The valve coil of a nitrogen flow controller needs a former, 3,000 a year. It must take 5,500 turns of fine copper wire, which fill about 170 mm² of winding section, and insulate them from the steel around.

Measure from the top of the flux washer, on the valve's axis. The coil housing has a 22 mm bore, closed by its end wall at 42.4 mm. Through the middle run a fixed steel tube 10 mm across, a core 9.5 mm across and an adjusting screw 9.8 mm across. The screw has to turn and travel freely. The coil's two leads leave through a 3 mm hole in the end wall, 9.4 mm from the axis.

The winding machine grips the part by its bore and pulls the wire tight against both ends. In use the coil gives off up to 2.5 W in ambient air of up to 50 °C. No gas reaches this space.

An insulating part with two flanges is a natural moulding at this volume. PBT with 30% glass stays stiff when the coil is warm and withstands the pull of the wire.

The bobbin is 42 long, which leaves 0.4 of end play in the housing. Its flanges are 21.8 across in the 22 bore. The drum is 12.6 across and 39.4 long between flanges. Wound to 21.4, that gives 4.4 × 39.4 = 173 mm² for the wire.

The bore is narrowest in the middle, at 10.4, and opens to 10.8 at both ends. The mould's two core pins can then draw out, one each way, and the 10 tube still has 0.2 all round. The flanges' inner faces slope by 0.1, because the mould opens across the axis. Walls stay between 0.9 and 1.3, so the part cools evenly.

A notch 3 wide in one flange lines up with the housing's hole and lets the leads out without a sharp turn.

CAD program (build123d, mm):

```python
"""Bobbin. The origin is on the axis at mid-length, 21.4 above the top of the flux washer; +z points to the housing's end wall."""

from build123d import *

BOBBIN_D = 21.8
BOBBIN_L = 42
BOBBIN_BORE = 10.4
BOBBIN_T = 1.2
BOBBIN_DRAFT = 0.1
COIL_ID = 12.6
LEAD_R = 9.4
LEAD_HOLE = 3
COIL_L = BOBBIN_L - 2 * (BOBBIN_T + BOBBIN_DRAFT)


def spin(*profile, mode=Mode.ADD):
    """Revolves (radius, z) points about z into the piece that is being built."""
    with BuildSketch(Plane.XZ) as section:
        Polygon(*profile, align=None)
    revolve(section.sketch, Axis.Z, mode=mode)


waist, mouth, root = BOBBIN_BORE / 2, BOBBIN_BORE / 2 + 2 * BOBBIN_DRAFT, COIL_L / 2
with BuildPart() as p:
    spin((waist, 0), (COIL_ID / 2, 0), (COIL_ID / 2, root), (BOBBIN_D / 2, root + BOBBIN_DRAFT), (BOBBIN_D / 2, BOBBIN_L / 2),
         (mouth, BOBBIN_L / 2))
    mirror(about=Plane.XY)
    with Locations((-LEAD_R - LEAD_HOLE / 2, 0, BOBBIN_L / 2)):  # notch for the leads
        Box(2 * LEAD_HOLE, LEAD_HOLE, 4 * BOBBIN_T, mode=Mode.SUBTRACT)

result = p.part
```
